Where a power lead and a safety rope leave a window cleaning robot, the plastic wall would chafe them. This part lines the opening. Datum: the opening's centre, on the wall's outer face.
- Opening: 24 × 8 mm with round ends, long side level, cut horizontally. The wall is 2 mm thick and leans in by 6.4° toward the top.
- Lead: 4 mm round, 6 mm to the left of the centre, seen from outside. It comes with the part already threaded on, since the connectors at its ends are wider than the lead.
- Rope: two strands of 3 mm side by side, centred 5 mm to the other side.
- Both are anchored inside, so the part bears no pull along them, only side rubbing.
- It goes in from outside by hand, stays in without glue, and lives outdoors in splashes.
- Quantity: 60,000 a year.

A soft part can snap into the wall by itself, so I mould it in TPE and use no fastener. Unlike silicone, TPE runs on an ordinary injection machine.

The plug is 24.4 × 8.4 mm, a squeeze of 0.2 mm at each side of the opening. Behind the wall a bead of 24.7 × 8.7 mm holds it. The bead starts 2.5 mm in, just past the inner face even where the lean sets that face deepest, and tapers toward the tip. The taper runs out on the plug, whose end is still 24.2 × 8.2 mm, 0.1 mm over the opening at each side, so the tip has to be pinched to start it.

Outside, a flange 2 mm wider all round covers the cut edge. It follows the wall's 6.4° lean while the plug stays horizontal, so it lies flat. The lead gets a 4.8 mm hole and the two strands share a slot of 8.4 × 4.4 mm. Both are loose, because the pull is taken inside.

The model, in build123d:

```python
"""Grommet. The origin is the opening's centre on the wall's outer face; z points outward and y up."""

import math
from build123d import *

DRAFT = 1
LEDGE_Z = 26.5
TOP_Z = 68
SIDE_HALF = 125.2
SIDE_R = 31.5
SIDE_IN = 3.8
SHOULDER = [(60.6, SIDE_HALF - SIDE_IN, SIDE_R - SIDE_IN), (63.6, 120.5, 26), (66.4, 113.8, 18), (67.8, 112.4, 72), (TOP_Z, 111, 106)]  # the robot's shell above the wall: z, half width, corner radius; only the first z counts here, for the wall's lean
SIDE_SLOPE = SIDE_IN / (SHOULDER[0][0] - LEDGE_Z)
GROMMET_X = 80
GROMMET = (24, 8)
LEAD_X, LEAD_D, ROPE_X, ROPE_D = 86, 4, 75, 3
CUT = Mode.SUBTRACT


def rounds(d, *spots):
    with BuildSketch() as s, Locations(*(spots or [(0, 0)])):
        Circle(d / 2)
    return s.sketch


def slots(length, width, *spots, angle=0):
    with BuildSketch() as s, Locations(*(spots or [(0, 0)])):
        SlotOverall(length, width, rotation=angle)
    return s.sketch


def prism(sketch, z0, z1, lean=0, plane=Plane.XY):
    """The sketch extruded from z0 to z1, its walls leaning in by the draft on the way."""
    base = plane.offset(z0)
    way = base.z_dir * math.copysign(1, z1 - z0)
    solids = [Solid.extrude(face, way * abs(z1 - z0)) for face in (base * sketch).faces()]
    if lean:
        solids = [s.draft([f for f in s.faces() if abs(f.normal_at().dot(way)) < 0.5], Plane(base.origin, z_dir=way), lean) for s in solids]
    return solids


def boss(sketch, z0, z1, lean=0, plane=Plane.XY):
    add(prism(sketch, z0, z1, lean, plane))


def pocket(sketch, z0, z1, lean=0, plane=Plane.XY):
    add(prism(sketch, z0, z1, lean, plane), mode=CUT)


GROMMET_SEAT = Plane((0, 0, 0), x_dir=(1, 0, 0), z_dir=(0, SIDE_SLOPE, 1))  # the wall's lean, seen from the grommet

with BuildPart() as p:
    boss(slots(GROMMET[0] + 4, GROMMET[1] + 4), 0, 1.2, 12, GROMMET_SEAT)
    boss(slots(GROMMET[0] + 0.4, GROMMET[1] + 0.4), 0.6, -4, DRAFT)
    boss(slots(GROMMET[0] + 0.7, GROMMET[1] + 0.7), -2.5, -4, 12)  # bead behind the wall
    pocket(rounds(LEAD_D + 0.8, (GROMMET_X - LEAD_X, 0)) + slots(2 * ROPE_D + 2.4, ROPE_D + 1.4, (GROMMET_X - ROPE_X, 0)), 2, -4, DRAFT)

result = p.part
```
